- Lets the light of one white LED out of a dry cell into the water ahead of an underwater drone, and keeps the water out.
- Datum: the step of its seat, measured along its axis.
- The seat's bore is 5.7 to 5.8 mm across ahead of the step. Behind the step a bore of about 4.1 mm leads through the wall into the cell.
- The LED's top lies 4.05 mm behind the step and must not be touched.
- A soft bumper's nose lies 5.2 mm ahead of the step; the lens stays behind it.
- Depth 100 m, so 1 MPa from the front; sand, salt water.
- Six to a drone: 12,000 a year.

The water should press the lens into its seat and not out of it. So the head is 5.5 mm across and rests on the step. At 100 m it is pushed home with 1 MPa x 23.8 mm² = 24 N, or about 2.3 MPa on the ring of contact.

A plain disc would lose much of the light in the narrow bore. I therefore run a solid stem, 3.5 mm across, from the head to 0.55 mm before the LED; it pipes the light through the wall. Adhesive goes only on the step and on a pilot 3.9 mm across and 0.8 mm long. The stem must stay clean and stand in air, or light leaks out of its sides.

The front is a dome of about 3 mm radius and ends 4.4 mm ahead of the step, behind the bumper. Clear polycarbonate, injection moulded between polished faces, needs no work afterwards.

The part in CadQuery (millimetres):

```python
"""Light lens. Seats on a step, so that the water presses it home; z aft from that step.
It is bonded on the step and the pilot only: its solid stem stands in air, and pipes the LED's light through the plate's wall."""

import math
import cadquery as cq

LENS_D = 5.6
LENS_SEAT_Y, LENS_PILOT, LIGHT_BOARD_Y = 5.2, 4, 9.8
LENS_PILOT_LENGTH, LENS_STEM_D, LED_ROOM = 0.8, 3.5, 1.1  # the lens's stem ends this far before the board

rim, pilot, stem, tip = LENS_D / 2 - 0.05, LENS_PILOT / 2 - 0.05, LENS_STEM_D / 2, LIGHT_BOARD_Y - LED_ROOM - LENS_SEAT_Y

# the dome: a sphere centred on the axis, through its edge and its pole
dome_r, dome_h = rim - 0.1, 4.4 - 2.8
sphere_r = (dome_r**2 + dome_h**2) / (2 * dome_h)
half_angle = math.atan2(dome_h, dome_r)
dome_mid = (sphere_r * math.sin(half_angle), -4.4 + sphere_r * (1 - math.cos(half_angle)))

lens = (
    cq.Workplane("XZ")
    .moveTo(dome_r, -2.8)
    .lineTo(rim, 0)
    .lineTo(pilot, 0)
    .lineTo(pilot - 0.02, LENS_PILOT_LENGTH)
    .lineTo(stem + 0.05, LENS_PILOT_LENGTH + 0.2)
    .lineTo(stem, tip)
    .lineTo(0, tip)
    .lineTo(0, -4.4)
    .threePointArc(dome_mid, (dome_r, -2.8))
    .close()
    .revolve(360, (0, 0), (0, 1))
)

result = lens
```
